This is the cylindrical body of an upright compressed air tank of 400 US gallons (1,514 litres). Dished heads close both ends and add 112 litres each.

- Outside diameter 914.4 mm, flush with the heads. Each head's lip is turned to suit the bore and enters 21 mm.
- Length at most 2,350 mm; mass at most 340 kg.
- 13.8 bar to ASME VIII-1 (allowable stress 138 MPa), with 0.8 mm to spare for corrosion by wet air.
- Welded pipe fittings enter radially. Each has a pilot and a larger flange that needs a square seat.

| Pilot / flange, mm | Angle: height above lower end, mm |
|---|---|
| 129.6 / 134 | 0°: 238; 270°: 1,764 |
| 103.6 / 108 | 0°: 1,764; 180°: 238 and 1,764 |
| 83.6 / 88 | 270°: 238 |
| 49.6 / 54 | 0°: 732 |
| 43.6 / 48 | 0°: 1,268 |

- A nameplate bracket is welded on at 90°, 1,040 mm up.
- 600 a year.

The tank must hold 1,514 litres and the heads give 224, so the shell owes 1,290. At 2,045 mm long it holds 1,306.

The wall follows from pressure and mass together. With the long seam spot radiographed (efficiency 0.85) the code needs 5.35 mm, so 6.35 mm plate leaves 1.0 mm for corrosion at about 290 kg. Without the radiograph it needs 6.5 mm, and the next plate, 7.94 mm, weighs about 363 kg and breaks the limit.

P355 plate is laser cut, rolled and seam welded. The ports are milled afterwards, since large holes would flatten in the rolls. The seam goes at 135°, midway between the fittings at 180° and the bracket.

Each hole is 0.4 mm larger than its pilot. A spot face 0.8 mm deep and 2 mm wider than the flange squares the fitting. On the large ports this flat only exists above and below the hole; at the sides the weld has to fill the gap.

The part in CadQuery (millimetres):

```python
"""Shell."""

import math

import cadquery as cq

INCH = 25.4
PLATE = INCH / 4  # the shell's wall
TANK_R = 18 * INCH
SHELL_Z = 560  # lower end, above the floor
SHELL_LENGTH = 2045
LEDGE = 2  # the flange's seat round the hole; narrow, so that the fillet fills it where the shell curves away
SPOT_FACE = 0.8  # depth of the flat in the shell that squares a coupling
EDGE = 1


class Port:
    """A weld coupling with a female NPT taper thread to ASME B1.20.1. Its flange seats on the tank's wall, and its pilot passes through."""

    def __init__(self, flange, length):
        self.flange = flange  # diameter
        self.length = length  # leaves a land of 7 or more for the fillet inside the shell

    @property
    def hole(self):
        return self.flange - 2 * LEDGE

    @property
    def seat(self):
        return self.flange + 2 * EDGE


LINE = Port(flange=134, length=44)  # inlet and outlet
SERVICE = Port(flange=108, length=40)  # safety valve and inspection
SPARE = Port(flange=88, length=39)
CONTROL = Port(flange=54, length=32)  # pressure switch
GAUGE = Port(flange=48, length=30)
FRONT = 270
RIGHT = 0
LEFT = 180
LOW_Z, CONTROL_Z, GAUGE_Z, HIGH_Z = 798, 1292, 1828, 2324
INLET, OUTLET, RELIEF = (RIGHT, LOW_Z), (FRONT, HIGH_Z), (RIGHT, HIGH_Z)
INSPECTION = [(LEFT, LOW_Z), (LEFT, HIGH_Z)]
SHELL_PORTS = {
    LINE: [INLET, OUTLET],
    SERVICE: [RELIEF, *INSPECTION],
    SPARE: [(FRONT, LOW_Z)],
    CONTROL: [(RIGHT, CONTROL_Z)],
    GAUGE: [(RIGHT, GAUGE_Z)],
}


def radial(angle, z, r=TANK_R):
    """A workplane round the tank, with its z pointing outward and its y up."""
    c, s = math.cos(math.radians(angle)), math.sin(math.radians(angle))
    return cq.Workplane(cq.Plane(origin=(r * c, r * s, z), xDir=(-s, c, 0), normal=(c, s, 0)))


shell = (
    cq.Workplane("XY", origin=(0, 0, SHELL_Z))
    .circle(TANK_R)
    .circle(TANK_R - PLATE)
    .extrude(SHELL_LENGTH)
)
for port, places in SHELL_PORTS.items():
    for at in places:
        shell = (
            shell.copyWorkplane(radial(*at))
            .pushPoints([(0, 0)])
            .cboreHole(port.hole, port.seat, SPOT_FACE, depth=port.length)
        )

result = shell
```
